A sheet-steel cage clips into a rack post and carries a loose threaded piece, which is what we need here. Heights are from the inner face of the cage's base.

- Takes an M6 x 1 screw, clamped to 2.5 kN.
- Is drawn against two shoulders, 0.4 mm thick, whose undersides lie 5.6 mm up. Beyond them is the post, with a 9.5 mm square hole.
- Two opposite sides face tabs 11.8 mm apart, which reach 2.6 mm up. They must stop it turning, even when it is drawn up.
- The other two sides face legs 12.5 mm apart, which close to 11.05 mm when the cage is pinched for removal.
- Must float at least 0.3 mm each way, yet never pull through the hole.
- The screw's tip, 4.8 mm across, may arrive 0.7 mm off centre.
- Indoor use; 2,000,000 a year at commodity cost.

Width is squeezed from both sides. The legs close to 11.05 mm, and the piece must still cover a 9.5 mm hole when it has floated to one side. An 11 mm square floats 0.4 mm between the tabs and keeps 0.35 mm of overlap that way.

Thickness comes from the tabs. Drawn up to 5.6 mm, a 3 mm nut would have its back at 2.6 mm, level with their ends. At 4.2 mm it stays 1.2 mm down between them.

A 6.6 mm countersink catches a 4.8 mm tip up to 0.9 mm off line; the one at the other end leads the tap. About 2.5 mm of full thread remains, so mean shear is 2,500 / (π × 4.9 × 2.5) = 65 MPa, easy for low-carbon C10C.

At two million a year it is cold-formed from wire, then pierced, tapped, tumbled and zinc plated. The former wants rounded corners, here 1.5 mm. The face toward the shoulders is crowned at its corners.

The part in FreeCAD (millimetres):

```python
"""Nut. Z = 0 is its back, 1.4 mm above the inner face of the cage's base when drawn up; +Z points to the shoulders."""

from math import radians, tan
import FreeCAD as App
import Part
from FreeCAD import Vector

THREAD = 6
NUT_AF, NUT_H, NUT_CORNER_R = 11, 4.2, 1.5
NUT_EDGE_R = 0.2  # as tumbling leaves it
CROWN_D, CROWN_ANGLE = 12.6, 35
COUNTERSINK_D = 6.6  # at both ends


def is_upright(edge):
    return abs(edge.tangentAt(edge.FirstParameter).z) > 0.99


def is_crown_top(edge):
    return isinstance(edge.Curve, Part.Circle) and edge.CenterOfMass.z > NUT_H - 0.01


crown = Part.makeCone(CROWN_D / 2 + NUT_H / tan(radians(CROWN_ANGLE)), CROWN_D / 2, NUT_H)

nut = Part.makeBox(NUT_AF, NUT_AF, NUT_H, Vector(-NUT_AF / 2, -NUT_AF / 2, 0))
nut = nut.makeFillet(NUT_CORNER_R, [e for e in nut.Edges if is_upright(e)])
nut = nut.common(crown)

# all round the sides, but not where the crown meets the top
nut = nut.makeFillet(
    NUT_EDGE_R, [e for e in nut.Edges if not is_upright(e) and not is_crown_top(e)]
)

# 90 degree countersinks, as deep to the point as their radius
sink_r = COUNTERSINK_D / 2
nut = nut.cut(Part.makeCylinder(THREAD / 2, NUT_H + 2, Vector(0, 0, -1)))
nut = nut.cut(Part.makeCone(0, sink_r, sink_r, Vector(0, 0, NUT_H - sink_r)))
nut = nut.cut(Part.makeCone(sink_r, 0, sink_r))

result = nut
Part.show(result)
```
